Design the wheel that turns the input of a heavy robot's swivel reducer.

It sits on the reducer's hollow input shaft: 160 mm diameter, a seat 40 mm long above a shoulder, and a key 20 mm wide that needs 4.9 mm of depth in the wheel. It meshes with an idler of module 4 with 100 teeth, 40 mm wide at the same height, 400 mm away. Both run in grease inside a closed housing.

Torque is 240 N m in steady work and 480 N m for moments, at up to 500 rpm and in both directions. Play in the teeth shows up at the tool, so the wheel must run true. One per robot, 30 robots a year. Our lathe stops at 400 mm diameter.

A 400 mm centre distance with a 100-tooth, module 4 idler leaves 100 teeth here as well, 408 mm over the tips. That is too big for the lathe, so the blank is flame-cut and milled before the teeth are hobbed.

The teeth use the full 40 mm seat. At 480 N m they carry 480 / 0.2 = 2.4 kN, which bends them with about 2,400 / (40 × 4 × 0.45) = 33 N/mm². Wear matters more than strength, hence 16MnCr5, case-hardened. The bore is ground afterwards, 0.03 mm under 160, so that the wheel is a light press on the shaft and runs true.

Eight 64 mm windows take out 8 kg, about a quarter of the wheel. They leave 29 mm of rim under the teeth and 22 mm round the bore. The keyway points between two windows, where the metal is thickest.

CAD program (build123d, mm):

```python
"""Centre gear."""

import math
from typing import NamedTuple
from build123d import *

HUB_GRIP = 0.03  # off the bores of the keyed wheels that are pressed on
SWIVEL_GEAR_W = 40
BIG_MODULE = 4
SWIVEL_TEETH = 100
BACKLASH = 0.2
KEYS = {30: (8, 3.3), 35: (10, 3.3), 42: (12, 3.3), 55: (8, 3.3), 60: (18, 4.4), 80: (8, 3.3), 160: (20, 4.9)}  # DIN 6885 sections: width, depth in the hub; the thin-walled 55, 80 and 160 take smaller keys than its table
PITCH = {3: 0.5, 4: 0.7, 5: 0.8, 6: 1, 8: 1.25, 10: 1.5, 12: 1.75, 16: 2, 20: 2.5, 36: 4, 45: 3}
CLEARANCE = {3: 3.4, 4: 4.5, 5: 5.5, 6: 6.6, 8: 9, 10: 11, 12: 13.5, 16: 17.5, 20: 22}
COUNTERBORE = {6: 11, 8: 15, 10: 18, 12: 20, 16: 26, 20: 33}
ADD = Mode.ADD
CUT = Mode.SUBTRACT


def level(z, x=0, y=0):
    return Plane((x, y, z), (1, 0, 0), (0, 0, 1))


def polar(r, degrees):
    return r * math.cos(math.radians(degrees)), r * math.sin(math.radians(degrees))


def circle_of(r, count, start=None):
    start = 180 / count if start is None else start
    return [polar(r, start + 360 * k / count) for k in range(count)]


def outline(points):
    """A sketch through corners (u, v); a third number rounds that corner."""
    area = sum(a[0] * b[1] - a[1] * b[0] for a, b in zip(points, [*points[1:], points[0]]))
    face = Face(Wire.make_polygon([p[:2] for p in (points if area > 0 else points[::-1])]))
    for u, v, r in (p for p in points if len(p) == 3 and p[2] > 0):
        face = face.fillet_2d(r, [face.vertices().sort_by_distance((u, v, 0))[0]])
    return face


def rectangle(u0, u1, v0, v1, r=0):
    return outline([(u0, v0, r), (u1, v0, r), (u1, v1, r), (u0, v1, r)])


def prism(sketch, at, start, stop, draft=0, mode=ADD):
    """Extrudes the sketch along the plane's normal from start to stop; with draft it narrows on the way."""
    rise = Vector(0, 0, abs(stop - start))
    sketch = sketch if sketch.normal_at().Z > 0 else -sketch
    solid = Solid.extrude_taper(sketch, rise, draft) if draft else Solid.extrude(sketch, rise)
    add(at.offset(start).location * (solid if stop > start else solid.mirror(Plane.XY)), mode=mode)


def turned(profile, at=Plane.XY, mode=ADD):
    """Revolves corners (radius, height) about the plane's normal."""
    revolve(Plane(at.origin, at.x_dir, -at.y_dir) * outline(profile), Axis(at.origin, at.z_dir), mode=mode)


def stepped(steps, bore=0, lead=0.5):
    """The profile of a turned piece from (diameter, from, to) steps, its ends chamfered."""
    profile = [(d / 2, z) for d, *ends in steps for z in ends]
    (r0, z0), (r1, z1), r = profile[0], profile[-1], bore / 2
    outside = [(r0 - lead, z0), (r0, z0 + lead), *profile[1:-1], (r1, z1 - lead), (r1 - lead, z1)]
    return outside + ([(r + lead, z1), (r, z1 - lead), (r, z0 + lead), (r + lead, z0)] if bore else [(0, z1), (0, z0)])


def swept(profile, at):
    return Solid.revolve(Plane(at.origin, at.x_dir, -at.y_dir) * outline(profile), 360, Axis(at.origin, at.z_dir))


class Holes(NamedTuple):
    """kind: "tap" (depth is the thread's), "clear", "countersunk", "plain" or "ream". sink: depth of the counterbore."""
    at: Plane
    points: list
    size: float
    depth: float
    kind: str = "clear"
    sink: float = 0

    @property
    def drill(self):
        if self.kind == "tap":
            return round(self.size - PITCH[self.size] + 0.01, 1)
        return CLEARANCE[self.size] if self.kind in ("clear", "countersunk") else self.size

    @property
    def drilled(self):
        return self.depth + (3 * PITCH[self.size] if self.kind == "tap" else 0)

    def waste(self):
        r, mouth = self.drill / 2, [(self.drill / 2, 0)]
        if self.kind == "tap":
            mouth = [(r, -self.depth), (self.size / 2, -self.depth), (self.size / 2, 0)]
        elif self.kind == "countersunk":
            mouth = [(r, r - 1.13 * self.size), (1.13 * self.size, 0)]
        elif self.sink:
            mouth = [(r, -self.sink), (COUNTERBORE[self.size] / 2, -self.sink), (COUNTERBORE[self.size] / 2, 0)]
        hole = swept([(0, -self.drilled), (r, -self.drilled), *mouth, (0, 0)], Plane.XY)
        return [self.at.location * Pos(u, v) * hole for u, v in self.points]

    def seats(self):
        """Where the screws' heads bear."""
        return [self.at.location * Pos(u, v, -self.sink) for u, v in self.points]

    def threads(self):
        return [{"male": False, "d": self.size, "pitch": PITCH[self.size], "from": tuple(p.position), "to": tuple((p * Pos(0, 0, -self.depth)).position)} for p in self.seats()]


def machine(*features):
    add([solid for feature in features for solid in feature.waste()], mode=CUT)


class Gear(NamedTuple):
    """A hobbed wheel: hub holds the other steps of its turned profile, teeth stand between the two heights of band. A gap and the keyway lie on +x."""
    module: float
    teeth: int
    band: tuple
    hub: list  # (diameter, from, to) below and above the teeth
    bore: float
    grip: float = 0
    shoulder: tuple = None  # bore and height of the step that a bearing stands on

    @property
    def tip(self):
        return self.module * (self.teeth + 2)

    @property
    def steps(self):
        return sorted([(self.tip, *self.band), *self.hub], key=lambda step: step[1])

    @property
    def ends(self):
        return self.steps[0][1], self.steps[-1][2]


CENTRE_GEAR = Gear(BIG_MODULE, SWIVEL_TEETH, (0, SWIVEL_GEAR_W), [], 160, HUB_GRIP)
SWIVEL_WINDOWS = Holes(level(SWIVEL_GEAR_W), circle_of(134, 8), 64, SWIVEL_GEAR_W, "plain")


def half_gap(module, teeth, r, backlash):
    """Half the angle of a tooth gap at radius r, in degrees, for a 20 degree involute."""
    pressure = math.radians(20)
    roll = math.acos(min(1, module * teeth / 2 * math.cos(pressure) / r))
    return math.degrees((math.pi / 2 + backlash / module) / teeth - (math.tan(pressure) - pressure) + math.tan(roll) - roll)


def hobbed_gap(module, teeth, r):
    """Near the root the corner of the hob's tooth shapes the gap."""
    radius = module * teeth / 2
    root, corner = radius - 1.25 * module, 0.3 * module + BACKLASH / 2
    along = math.sqrt(max(0, r * r - root * root))
    fillet = math.degrees(math.atan2(along, root) - (along - corner) / radius)
    return fillet if along < 1.25 * module / math.tan(math.radians(20)) else half_gap(module, teeth, r, BACKLASH)


def toothed(module, teeth):
    root, tip, pitch = module * (teeth / 2 - 1.25), module * (teeth / 2 + 1), 360 / teeth
    flank = [(r, hobbed_gap(module, teeth, r)) for r in (root + (tip - root) * (k / 6) ** 1.5 for k in range(7))]
    edges = []
    for gap in (k * pitch for k in range(teeth)):
        rising, falling = [Vector(polar(r, gap + a)) for r, a in flank], [Vector(polar(r, gap + pitch - a)) for r, a in flank[::-1]]
        edges += [Edge.make_three_point_arc(polar(root, gap - flank[0][1]), polar(root, gap), rising[0]), Edge.make_spline(rising),
                  Edge.make_three_point_arc(rising[-1], polar(tip, gap + pitch / 2), falling[0]), Edge.make_spline(falling)]
    return Wire(edges)


def keyway(bore):
    width, depth = KEYS[bore]
    return rectangle(0, bore / 2 + depth, -width / 2, width / 2)


def gear_blank(gear, rim):
    """The turned profile, with the toothed band at the diameter rim."""
    profile = stepped([(min(d, rim) if d == gear.tip else d, *ends) for d, *ends in gear.steps], gear.bore - gear.grip, 0.3)
    if gear.shoulder:
        d, z = gear.shoulder
        profile = [*profile[:-2], ((gear.bore - gear.grip) / 2, z), (d / 2, z), (d / 2, gear.ends[0])]
    return profile


gear = CENTRE_GEAR
holes = SWIVEL_WINDOWS

root = gear.module * (gear.teeth - 2.5)
with BuildPart() as wheel:
    turned(gear_blank(gear, root - 1))
    if not gear.shoulder:
        prism(keyway(gear.bore), Plane.XY, *gear.ends, mode=CUT)
    if holes:
        machine(holes)
    prism(Face(toothed(gear.module, gear.teeth), [Wire.make_circle(root / 2 - 2)]), Plane.XY, *gear.band)

result = wheel.part
```
